At each end of a permanent-magnet rotor, something must offer metal that can be removed for balancing and must support the end of a thin sleeve with a 40.4 mm bore. It sits on a shaft ground to 18.04 h5, where the rear seat has a flat 6.5 mm from the axis, and stands 1.5 mm from strong magnets that reach a radius of 20.1 mm. The rotor turns at 3,000 rpm and runs up to 80 K warmer than it was built; two per motor make 2,000 a year.

Steel so close to the magnets would draw their flux across the rotor's end, so the ring is brass. C360 turns quickly from bar and drills cleanly, and its density makes each balancing hole count: a 4 mm hole through the ring removes 0.43 g, or about 6 g mm at a radius of 15 mm.

The ring is 4 mm thick. Its 40.3 mm outside leaves 0.05 mm of glue under the sleeve and stands just above the magnets, so the sleeve rests on the rings.

The 18 mm bore is shrunk onto the 18.04 mm seat. Over 80 K brass outgrows steel by about 0.01 mm there, and even the loosest H7 bore just stays tight. At the rear the flat takes away a quarter of the contact, which leaves plenty for a ring that carries no torque. The edges are broken by 0.3 mm.

CAD program (OpenSCAD, mm):

```openscad
// Balance ring.

$fn = 96;

EDGE = 0.3;
CORE_BORE = 18;
RING_D = 40.3;
RING_T = 4;

// A turned piece, revolved from its half section; points are [diameter, z].
module turned(points) {
    rotate_extrude()
        polygon([for (p = points) [p[0] / 2, p[1]]]);
}

// Plain ring with its four edges broken.
module plain_ring(outer, bore, length, edge = EDGE) {
    turned([
        [bore, edge],
        [bore + 2 * edge, 0],
        [outer - 2 * edge, 0],
        [outer, edge],
        [outer, length - edge],
        [outer - 2 * edge, length],
        [bore + 2 * edge, length],
        [bore, length - edge]
    ]);
}

plain_ring(RING_D, CORE_BORE, RING_T);
```
